In a piezo stage, one micron of length in the stack's line shifts the working range by about 12 µm. This piece closes the last gap between stack and flexure, and sets that range.
1. One side meets the stack's flat end, 7 x 7 mm.
2. The other meets a seat 9.4 mm wide and 8 mm high, with 0.15 mm corner radii, sloping 1 in 15 across its width. At the centre line it is 1.2 mm from the stack.
3. It must take up 0.03 mm either way, with the stack's end fully backed at every setting.
4. Once set, it stays for life under 570 N, with peaks of 2,000 N.
5. We need 200 a year, for use at 10 to 40 °C.

At 1 in 15, a correction of 0.03 mm takes 0.45 mm of sliding. A width of 8.2 mm reaches 0.6 mm past the stack at each side, so the ceramic is backed at both extremes. It also leaves 0.6 mm at each side of the 9.4 mm seat: 0.45 mm to slide, and 0.15 mm for the corner radius.

The thickness runs from 0.93 to 1.47 mm and is 1.2 mm in the middle. The height is the seat's full 8 mm. Peak pressure on the stack's face is 2,000 / 49 = 41 MPa, which 7075 aluminium carries easily.

Both working faces are straight and run the full height, so the wire cuts the whole outline from plate in one pass, slope included. Epoxy on both faces holds the setting once the range is centred.

The model, in OpenSCAD:

```openscad
// Wedge. Slid along y until the platform's range is centred, and bonded there; the stack lies at x = 0.

$fn = 96;

MECH_H = 8;
CAP_T = 1.2;
WEDGE_W = 8.2;
WEDGE_SLOPE = 1 / 15;

module wedge_outline() {
    y = WEDGE_W / 2;
    polygon([
        [0, y],
        [0, -y],
        [CAP_T - WEDGE_SLOPE * y, -y],
        [CAP_T + WEDGE_SLOPE * y, y]
    ]);
}

module wedge() {
    linear_extrude(height = MECH_H)
        wedge_outline();
}

wedge();
```
